When an autosampler's 1.6 mm needle leaves a vial, the septum drags the vial up, with a force taken as 22 N; this part holds it down, and also carries a 4 x 18 mm light sensor that looks for the 11 mm cap. It follows the needle along the tray's radius but not up and down, and is held on a cheek 22 mm to one side of the needle's axis by M3 screws 68 mm outward, 7 and 13.5 mm above the cap's top. Vials stand in pockets 15 mm deep and must turn freely beneath; the part runs in a cover's slot 22 mm wide, the needle's nut comes down to 7.5 mm above the cap, and the needle's arm to 18.5 mm, or 26.5 mm from 10 to 42 mm outward. The needle's holder, 11 mm across, comes down to 15.5 mm above the cap. The racks' handles stand 7 mm above the caps, and pass 10.5 mm inward of the needle's axis at its innermost. We build 800 a year, one per instrument.

The underside runs 4 mm above the caps. The vials turn freely below it, the racks' handles pass 4.5 mm inward of its tip, and a dragged vial rises only 4 mm in its 15 mm pocket before it is stopped.

The tip must fit under the needle's nut, so it is only 2 mm thick, which leaves 1.5 mm. Held 6 mm from the needle's axis, it sees 22 x 6 / (12 x 2² / 6) = 16.5 MPa, little for aluminium 6061. Its 4 mm hole clears the needle by 1.2 mm all round and still stops the cap.

Behind the tip the bar is 12.5 mm high, 2 mm below the arm at its lowest. The needle's holder then reaches 1 mm below the bar's top, and clears the step by 0.5 mm. At 12 mm wide it has 5 mm to each side of the slot. A foot turns sideways to the cheek, with a 5 mm radius inside for the cutter.

The sensor sits in a 4.1 mm bore at 45° and meets the cap about 5 mm from the needle. The part is milled, and anodised black to keep stray reflections down.

The model, in build123d:

```python
"""Stripper. The needle's axis is x = y = 0, y runs outward, and z = 0 is the underside, 4 mm above the cap's top."""

from build123d import *

SEAT_R = 160
STRIPPER_R = 228
STRIPPER_X = 22
STRIPPER_HOLES = (3, 9.5)
STRIPPER_H, STRIPPER_TIP = 12.5, (6, 2)
EYE_Y = 9
EYE_TILT = 45
EYE_D = 4
PITCH = {3: 0.5, 4: 0.7, 5: 0.8, 6.35: 0.907, 8: 1.25}
CUT = Mode.SUBTRACT


def block(xs, ys, zs, mode=Mode.ADD):
    with Locations((xs[0], ys[0], zs[0])):
        Box(xs[1] - xs[0], ys[1] - ys[0], zs[1] - zs[0], align=Align.MIN, mode=mode)


def boss(d, z0, z1, at=((0, 0),), on=Plane.XY, mode=Mode.ADD):
    with Locations(*[on.location * Pos(u, v, (z0 + z1) / 2) for u, v in at]):
        Cylinder(d / 2, abs(z1 - z0), mode=mode)


def bore(d, z0, z1, at=((0, 0),), on=Plane.XY):
    boss(d, z0, z1, at, on, CUT)


def tapped(d, mouth, end, at=((0, 0),), on=Plane.XY):
    """A blind thread, drilled three pitches deeper."""
    bore(d, mouth, end, at, on)
    bore(d - PITCH[d], mouth, end + 3 * PITCH[d] * (1 if end > mouth else -1), at, on)


def prism(shape, z0, z1, on=Plane.XY, mode=Mode.ADD, taper=0):
    extrude(on.offset(z0) * shape, z1 - z0, dir=on.z_dir, mode=mode, taper=taper)


def outline(points, r=0, corners=None):
    with BuildSketch() as shape:
        Polygon(*points, align=None)
        if r:
            fillet([shape.vertices().sort_by_distance((*points[k], 0))[0] for k in corners or range(len(points))], r)
    return shape.sketch


EYE = Pos(0, EYE_Y) * Rot(X=-EYE_TILT) * Pos(Z=2.5)

y = STRIPPER_R - SEAT_R
with BuildPart() as stripper:
    prism(outline([(-6, -6), (6, -6), (6, y - 5), (STRIPPER_X, y - 5), (STRIPPER_X, y + 5), (-6, y + 5)], 5, [0, 1, 2]), 0, STRIPPER_H)
    block((-6, 6), (-6, STRIPPER_TIP[0]), (STRIPPER_TIP[1], STRIPPER_H), CUT)
    bore(4, 0, STRIPPER_TIP[1])
    bore(EYE_D + 0.1, -5, 20, on=Plane(EYE))
    tapped(3, STRIPPER_X, STRIPPER_X - 8, [(y, z) for z in STRIPPER_HOLES], Plane.YZ)

result = stripper.part
```
